The back of a cart needs a recessed panel with a service opening and the user's connections; 300 a year, flame resistant.

Datum: the door's centre, z 550 above the floor, seen from behind, left and up positive. Depth is x, forward. The cart's back wall is at x −299 at its foot, 136 mm above the floor, and leans in by 1.6°; the side walls lean in as much, and their inner faces are 242 mm from the middle at the height of the door's centre. The walls are 4 mm thick, with rear corners of 55 mm outside radius, and the panel is cemented in between them.

- Door: 340 × 320 mm, M4 screws at (±158, ±148).
- Microphone, 12 mm thread: (−212, 140). Reset button and hand-switch socket, 16 mm: (212, 140) and (212, 90).
- Bottle in a clip, standing 66 mm off the panel and not beyond the back wall: M4 screws at (208, −102) and (208, −78), a 12 mm level sensor at (208, −50), hose grommets for 8 mm holes at (200, 35) and (216, 35).
- Inside: trays begin at x −152; ballast reaches x −285 up to 240 mm above the floor.

The bottle decides the depth. It needs 66 mm in front of the back wall, and the trays start at x −152, so the upright part lies at x −186, between the two. Above and below, the panel slopes out, at 35° from level, to meet the back wall, and the lower slope passes over the ballast.

Both bends run straight across, so it is 4 mm flame-retardant ABS sheet, cut flat, bent hot over a form and painted. The bends have 110 mm radius and leave 350 mm of flat height, enough for the 320 mm door and everything beside it.

The service opening is 292 × 272 mm. The door overlaps it by 24 mm all round, with the screws in the middle of that border. Screw holes are 5 mm, for brass M4 inserts, since the door is opened often. The threaded parts get 0.3 mm of play: holes of 12.3 and 16.3 mm. The hoses pass through two of 8 mm.

CAD program (build123d, mm):

```python
"""Waist panel. The origin is on the floor at the cart's middle, x forward, y left, z up: the door's centre is at (-186, 0, 550)."""

import functools
from math import cos, radians, sin, tan
from build123d import *

SKIRT_Z, DECK_Z = 136, 900
FRONT_X, REAR_X, HALF_WIDTH = 318, -299, 258  # at the skirt
FRONT_LEAN, SIDE_LEAN = 2, 1.6
BOW_Y, BOW_ANGLE, BOW_R, FRONT_R, REAR_R = 80, 8, 700, 90, 55
SHELL_T = 4
WAIST_X, WAIST_R, WAIST_SLOPE, WAIST_LOW, WAIST_HIGH = -186, 110, 35, 318, 782  # the slopes meet the upright at these heights
DOOR_Z = 550
DOOR = (340, 320)
DOOR_SCREWS = [(y, z) for y in (-158, 158) for z in (-148, 148)]
MIC_AT = (-212, 140)
PANEL_PARTS, PANEL_THREAD = {"Reset button": (212, 140), "Hand switch socket": (212, 90)}, (16, 22)  # beside the door
BOTTLE_AT = (208, -160)
CLIP_SCREWS = (58, 82)
LEVEL_HEIGHT = 110
DRAIN_HOLES, DRAIN_HOLE_D = ((8, 195), (-8, 195)), 8
X = Vector(1, 0, 0)
Y = Vector(0, 1, 0)
DOWN = (Align.CENTER, Align.CENTER, Align.MAX)


def outline(*corners, plane=Plane.XZ):
    """A closed sketch through corners (u, v); a third number chamfers that corner, a negative one rounds it."""
    with BuildSketch() as sketch:
        with BuildLine():
            Polyline(*[c[:2] for c in corners], close=True)
        make_face()
        for u, v, size in (c for c in corners if len(c) > 2):
            corner = sketch.vertices().sort_by_distance((u, v, 0))[0]
            chamfer(corner, size) if size > 0 else fillet(corner, -size)
    return plane * sketch.sketch


def block(xs, ys, zs, mode=Mode.ADD):
    with Locations((sum(xs) / 2, sum(ys) / 2, sum(zs) / 2)):
        Box(abs(xs[1] - xs[0]), abs(ys[1] - ys[0]), abs(zs[1] - zs[0]), mode=mode)


def holes(at, d, depth, counterbore=None, countersink=None, above=0):
    """Holes that go down from each place. counterbore: (diameter, depth); countersink: its diameter, 90 degrees; above: a start clear of a curved face."""
    with Locations(*[p * Pos(0, 0, above) for p in at]):
        Cylinder(d / 2, depth + above, align=DOWN, mode=Mode.SUBTRACT)
        if counterbore:
            Cylinder(counterbore[0] / 2, counterbore[1] + above, align=DOWN, mode=Mode.SUBTRACT)
        if countersink:
            Cone(d / 2, countersink / 2 + above, (countersink - d) / 2 + above, align=DOWN, mode=Mode.SUBTRACT)


def frame(origin, x, z):
    return Plane(origin, x_dir=x, z_dir=z).location


def heading(azimuth, rise=0):
    return Vector(cos(radians(azimuth)) * cos(radians(rise)), sin(radians(azimuth)) * cos(radians(rise)), sin(radians(rise)))


@functools.cache
def hull(inset=0):
    """The cabinet as one solid, leaning in all round, its front slightly bowed."""
    walls = [((FRONT_X, 0), 0, FRONT_LEAN), ((REAR_X, 0), 180, SIDE_LEAN)]
    for s in (-1, 1):
        walls += [((FRONT_X, s * BOW_Y), s * BOW_ANGLE, FRONT_LEAN), ((0, s * HALF_WIDTH), s * 90, SIDE_LEAN)]
    with BuildPart() as body:
        block((-500, 500), (-500, 500), (SKIRT_Z, DECK_Z))
        for at, azimuth, lean in walls:
            out = heading(azimuth, lean)
            split(bisect_by=Plane(Vector(*at, SKIRT_Z) - out * inset, z_dir=out), keep=Keep.BOTTOM)
        for x, y, r in ((FRONT_X, BOW_Y, BOW_R), (FRONT_X, HALF_WIDTH, FRONT_R), (REAR_X, HALF_WIDTH, REAR_R)):
            upright = ShapeList(e for e in body.edges() if e.length > DECK_Z - SKIRT_Z - 1)
            fillet([upright.sort_by_distance((x, s * y, SKIRT_Z))[0] for s in (-1, 1)], r - inset)
    return body.part


@functools.cache
def waist():
    """What is scooped out of the back."""
    run = 200
    rise = run * tan(radians(WAIST_SLOPE))
    with BuildPart() as scoop:
        extrude(outline((WAIST_X, WAIST_LOW, -WAIST_R), (WAIST_X, WAIST_HIGH, -WAIST_R), (WAIST_X - run, WAIST_HIGH + rise), (WAIST_X - run, WAIST_LOW - rise)), 400, both=True)
    return scoop.part


def door_frame(y=0, z=0):
    return frame((WAIST_X, y, DOOR_Z + z), -Y, -X)


def by_bottle(y, z):
    """A place on the waist panel, from the bottle's foot."""
    return door_frame(BOTTLE_AT[0] + y, BOTTLE_AT[1] + z)


skin = [piece for f in waist().faces() if abs(f.normal_at().Y) < 0.5 and f.center().X > WAIST_X - 190 for piece in (f & hull(SHELL_T + 0.15)).faces()]
with BuildPart() as panel:
    thicken(skin, SHELL_T)
    with BuildSketch(Plane(door_frame())):
        RectangleRounded(DOOR[0] - 48, DOOR[1] - 48, 15)
    extrude(amount=-SHELL_T, mode=Mode.SUBTRACT)
    holes([door_frame(y, z) for y, z in DOOR_SCREWS] + [by_bottle(0, z) for z in CLIP_SCREWS], 5, SHELL_T)
    holes([door_frame(*MIC_AT), by_bottle(0, LEVEL_HEIGHT)], 12.3, SHELL_T)
    holes([by_bottle(*at) for at in DRAIN_HOLES], DRAIN_HOLE_D, SHELL_T)
    holes([door_frame(*at) for at in PANEL_PARTS.values()], PANEL_THREAD[0] + 0.3, SHELL_T)

result = panel.part
```
